A turnable punch tool needs a guide that leads its oblong punch and holds the sheet down while the punch is pulled out. With heights from the guide's lower end, it slides 22 mm down in a 125.4 mm bore that reaches from 0 to 67, above which the bore is 148 mm wide up to 114; inside it runs a punch body of 99.96 mm, whose 80 x 30 mm point starts at 1 and whose shoulder, at 22, comes 9 mm lower in 6 mm plate; a radial pin of 8 x 20 mm at 63 keys punch, guide and bore together, a lifter spring of 147 mm outside diameter pushes up at 137, and a plug of 100.05 x 40 mm is pressed in from the top, at 143. A stripping spring loads the guide onto the sheet with up to 952 N/mm × 15 mm = 14.3 kN, and the yearly need is 120.

Two sliding fits and a stripping face decide this part. I turn it from 42CrMo4 bar, then nitride and grind it, because it slides at every stroke.

The outside is 125.35 mm, 0.05 mm under its bore. The inside is 100 mm, 0.04 mm over the punch body. That leaves a wall of 12.7 mm, through which an 8 mm hole takes the key pin.

A floor 6 mm thick closes the lower end and strips the sheet. Its wire-cut opening of 80.5 x 30.5 mm leaves 0.25 mm round the point, so the sheet is held close to the cut. Above the floor, a groove of 101 mm diameter from height 12 to 16 gives the grinding wheel its run-out. The punch's shoulder comes down to 13 and stays clear of the narrower bore below.

The 148 mm collar sits on the lifter spring. At the bottom of the stroke its underside is at 137 − 22 = 115, still 1 mm above the bore's upper end.

The part in OpenSCAD (millimetres):

```openscad
// Guide.

$fn = 360;

BODY = 100;
GUIDE = 125.4;
COLLAR = 148;  // it rests on the lifter spring, and stays above the bore in which the spring stands

LIFTER_FLOOR = 67;
INDEX_PUNCH = [80, 30];
KEY_D = 8;  // a pin through the guide keys punch, guide and sleeve together
KEY_L = 20;
KEY_Z = LIFTER_FLOOR - KEY_D / 2;
GUIDE_PLAY = 0.05;
STRIPPER_PLAY = 0.5;
STRIPPER_T = 6;
GUIDE_L = 143;
LIFTER_Z1 = 137;
KEY_R = BODY / 2 - 3.5;
LEAD = 1;
eps = 0.01;

// A half section of (diameter, z), revolved about z.
module spun(points) {
    rotate_extrude()
        polygon([for (p = points) [p[0] / 2, p[1]]]);
}

// The punch's outline, wider by extra.
module index_outline(extra) {
    r = 0.5 + extra / 2;
    offset(r = r)
        square([INDEX_PUNCH[0] + extra - 2 * r, INDEX_PUNCH[1] + extra - 2 * r], center = true);
}

module body() {
    spun([
        [0, 0],
        [GUIDE - GUIDE_PLAY - 2 * LEAD, 0],
        [GUIDE - GUIDE_PLAY, LEAD],
        [GUIDE - GUIDE_PLAY, LIFTER_Z1 - 3],
        [GUIDE - 1, LIFTER_Z1 - 3],
        [GUIDE - 1, LIFTER_Z1],
        [COLLAR, LIFTER_Z1],
        [COLLAR, GUIDE_L - LEAD],
        [COLLAR - 2 * LEAD, GUIDE_L],
        [0, GUIDE_L]
    ]);
}

module bore() {
    spun([
        [0, STRIPPER_T],
        [BODY - 2, STRIPPER_T],
        [BODY - 2, 12],
        [BODY + 1, 12],
        [BODY + 1, 16],
        [BODY, 16],
        [BODY, GUIDE_L + eps],
        [0, GUIDE_L + eps]
    ]);
}

difference() {
    body();
    bore();
    translate([0, 0, -eps])
        linear_extrude(STRIPPER_T + 2 * eps)
            index_outline(STRIPPER_PLAY);
    translate([0, 0, KEY_Z])
        rotate([0, -90, 0])
            translate([0, 0, KEY_R])
                cylinder(d = KEY_D, h = KEY_L);
}
```
